- Holds two circuit boards apart and carries one circuit between them: up to 40 mA of supply, or a data signal.
- Both boards are 1.6 mm thick. An M3 x 12 screw runs through both and through this part, into a nut 2.4 mm high.
- Lower board: a bare pad round a 3.2 mm hole.
- Upper board: a gold ring, 4 mm inside and 5.6 mm outside. The nearest foreign contact starts 3.0 mm from the ring's centre.
- Parts hang 5.4 mm below the upper board.
- Indoor use; pupils assemble it by hand, either way up, and may take it apart again.
- 10,000 a year.

Height comes first. It must exceed 5.4 mm, and the screw allows 12 - 1.6 - 1.6 - 2.4 = 6.4 mm. At 6 mm the parts clear and the screw still fills its nut.

The outside diameter is 5 mm, which leaves 0.5 mm to the nearest foreign contact on a centred board. A 6 mm spacer would leave almost nothing. The bore is 3.2 mm, for the M3 screw.

It is turned from 6061-T6 aluminium bar, which is light and conducts well. Bare aluminium grows an insulating oxide, so it is nickel plated. Both ends are alike and can't be fitted wrongly.

Chamfers of 0.2 mm outside and 0.3 mm in the bore leave a flat face from 3.8 to 4.6 mm across. On a centred ring, the part from 4.0 to 4.6 mm makes contact. That is narrow, so the upper board has to be centred before the nuts are tightened.

The model, in CadQuery:

```python
"""Contact spacer. Carries current from a pad of the lower board to a ring of the upper board."""

import cadquery as cq

M3_CLEAR = 3.2
SPACER_D, SPACER_H, SPACER_CHAMFER = 5, 6, 0.2
LEAD_IN = 0.3

spacer = (
    cq.Workplane("XY")
    .circle(SPACER_D / 2)
    .extrude(SPACER_H)
    .edges("%CIRCLE")
    .chamfer(SPACER_CHAMFER)
    .faces(">Z")
    .workplane()
    .hole(M3_CLEAR)
    .edges("%CIRCLE")
    .edges(cq.selectors.RadiusNthSelector(0))
    .chamfer(LEAD_IN)
)

result = spacer
```
